At the end of a quadcopter's arm, one part holds the motor and carries its heat away. Datum: where the rotor axis crosses the tube's axis; x outward, z up, in mm.

- Tube: 14 outside, 12 inside, ending at x -47, with a 2 mm cross pin at x -53. Leads come out of it.
- Motor: hangs below. Its mounting face is at z 5, 33 across, with four M3 threads on a 25 circle. A 10 mm collar on its shaft turns above that face.
- Speed controller: 20 x 22, centred at x -32, pressed up from below through a thermal pad.
- Cover below: M2.5 screws from both sides at x -51, z -13.5, and two 2.2 mm screws from above at (-20.5, ±14.5).
- Rotor hub: underside at z 16.9.
- Load: 11.7 N of lift and 0.33 N m.
- Winding heat: 7.4 W in hover, in the rotor's downwash.
- 400 a year.

Heat and stiffness both ask for metal in one piece from the motor to the tube. 6061 conducts well and the stress is low, so I mill it from that.

A 3 mm plate follows the shortest outline from the motor, 21.8 mm in radius, to a 17.2 mm wide block round the tube. The motor sits on a pad 1.5 mm below the plate. Nine grooves, 2 mm wide and 1.5 mm deep at 4 mm pitch, add surface where the downwash strikes. Beside the block the grooved section takes 11.7 N x 45.5 mm, about 23 MPa.

The block has a 14.1 mm socket, 22 mm deep, for bonding the tube. The cross pin fixes the rotor's angle. An 11 mm hole beyond it passes the leads and leaves a shoulder for the tube's end.

A 12 mm opening clears the turning collar by 1 mm. The motor screws are sunk, so their heads do not stand up under the blades. A lug 8 mm square reaches down for the cover's side screws.

The model, in build123d:

```python
"""Motor carrier."""

import math
from build123d import *

CLEAR_M2 = 2.4
CLEAR_M3 = 3.4
SINK_M3 = 6.8
LEAD_IN = 0.3
ARM_L = 264
TUBE_TO = 217
SOCKET_D = 14.1
CROSS_HOLE = 2.03
CARRIER_PIN_X = -53
POD_SCREW_AT = (-51, -13.5)
BOSSES = [(-20.5, -14.5), (-20.5, 14.5)]
BOSS_SINK = 3.8
CARRIER_TOP, CARRIER_UNDER, CARRIER_R, CARRIER_END, CARRIER_NECK = 9.5, 6.5, 21.8, -69, -59
BLOCK_W, BLOCK_TO, LUG_L, LUG_W, LUG_Z, LEAD_HOLE = 17.2, -45.5, 8, 8, -17, 11
GROOVE_W, GROOVE_DEEP, GROOVE_PITCH, GROOVES = 2, 1.5, 4, 9
MOTOR_Z, MOTOR_BASE_D, MOTOR_PCD, SHAFT_HOLE = 5, 33, 25, 12
UP, DOWN = (Align.CENTER, Align.CENTER, Align.MIN), (Align.CENTER, Align.CENTER, Align.MAX)


def turned(point, angle):
    c, s = math.cos(math.radians(angle)), math.sin(math.radians(angle))
    return point[0] * c - point[1] * s, point[0] * s + point[1] * c


def slab(x, y, z, mode=Mode.ADD):
    """A box between two values on each axis."""
    with Locations((sum(x) / 2, sum(y) / 2, sum(z) / 2)):
        Box(abs(x[1] - x[0]), abs(y[1] - y[0]), abs(z[1] - z[0]), mode=mode)


def both(half):
    return -half, half


MOTOR_HOLES = [turned((MOTOR_PCD / 2, 0), 45 + 90 * k) for k in range(4)]  # M3 on the usual 25 mm circle


def carrier_plan():
    neck = (CARRIER_NECK, BLOCK_W / 2)
    angle = math.degrees(math.atan2(neck[1], neck[0]) - math.acos(CARRIER_R / math.hypot(*neck)))
    touch = turned((CARRIER_R, 0), angle)
    with BuildSketch() as plan:
        with BuildLine():
            ThreePointArc((touch[0], -touch[1]), (CARRIER_R, 0), touch)
            Polyline(touch, neck, (CARRIER_END, neck[1]), (CARRIER_END, -neck[1]), (neck[0], -neck[1]), (touch[0], -touch[1]))
        make_face()
    return plan.sketch, angle


def cooling_grooves():
    """The centre line of each groove: y, and x at both ends."""
    _, angle = carrier_plan()
    nx, ny = turned((1, 0), angle)
    reach, lines = CARRIER_R - GROOVE_W / 2 - 0.9, []
    for k in range(GROOVES):
        y = (k - (GROOVES - 1) / 2) * GROOVE_PITCH
        lines.append((y, round(max((reach - abs(y) * ny) / nx, CARRIER_END + 6), 1), round(math.sqrt(reach ** 2 - y ** 2), 1)))
    return lines


x, z = POD_SCREW_AT
with BuildPart() as carrier:
    extrude(Pos(0, 0, CARRIER_UNDER) * carrier_plan()[0], CARRIER_TOP - CARRIER_UNDER, dir=(0, 0, 1))
    slab((CARRIER_END, BLOCK_TO), both(BLOCK_W / 2), (-BLOCK_W / 2, CARRIER_UNDER))
    slab((x - LUG_L / 2, x + LUG_L / 2), both(LUG_W / 2), (LUG_Z, 0))
    with Locations((0, 0, MOTOR_Z)):
        Cylinder(MOTOR_BASE_D / 2, CARRIER_UNDER - MOTOR_Z, align=UP)
    with Locations(Pos(CARRIER_END, 0, 0) * Rot(0, -90, 0)):
        CounterBoreHole(LEAD_HOLE / 2, SOCKET_D / 2, TUBE_TO - ARM_L - CARRIER_END, BLOCK_TO - CARRIER_END)
        Cone(SOCKET_D / 2, SOCKET_D / 2 + LEAD_IN, LEAD_IN, align=DOWN, mode=Mode.SUBTRACT)
    with Locations((x, 0, z)):
        Cylinder(2.5 / 2, LUG_W, rotation=(90, 0, 0), mode=Mode.SUBTRACT)
    with Locations((CARRIER_PIN_X, 0, 0)):
        Cylinder(CROSS_HOLE / 2, BLOCK_W, rotation=(90, 0, 0), mode=Mode.SUBTRACT)
    with BuildSketch(Plane.XY.offset(CARRIER_TOP)):
        for y, start, end in cooling_grooves():
            with Locations(((start + end) / 2, y)):
                SlotCenterToCenter(end - start, GROOVE_W)
    extrude(amount=-GROOVE_DEEP, mode=Mode.SUBTRACT)
    Hole(SHAFT_HOLE / 2)
    with Locations(*[(hx, hy, CARRIER_TOP) for hx, hy in MOTOR_HOLES]):
        CounterSinkHole(CLEAR_M3 / 2, SINK_M3 / 2, CARRIER_TOP - MOTOR_Z, 90)
    with Locations(*[(bx, by, CARRIER_TOP) for bx, by in BOSSES]):
        CounterSinkHole(CLEAR_M2 / 2, BOSS_SINK / 2, CARRIER_TOP - CARRIER_UNDER, 90)

result = carrier.part
```
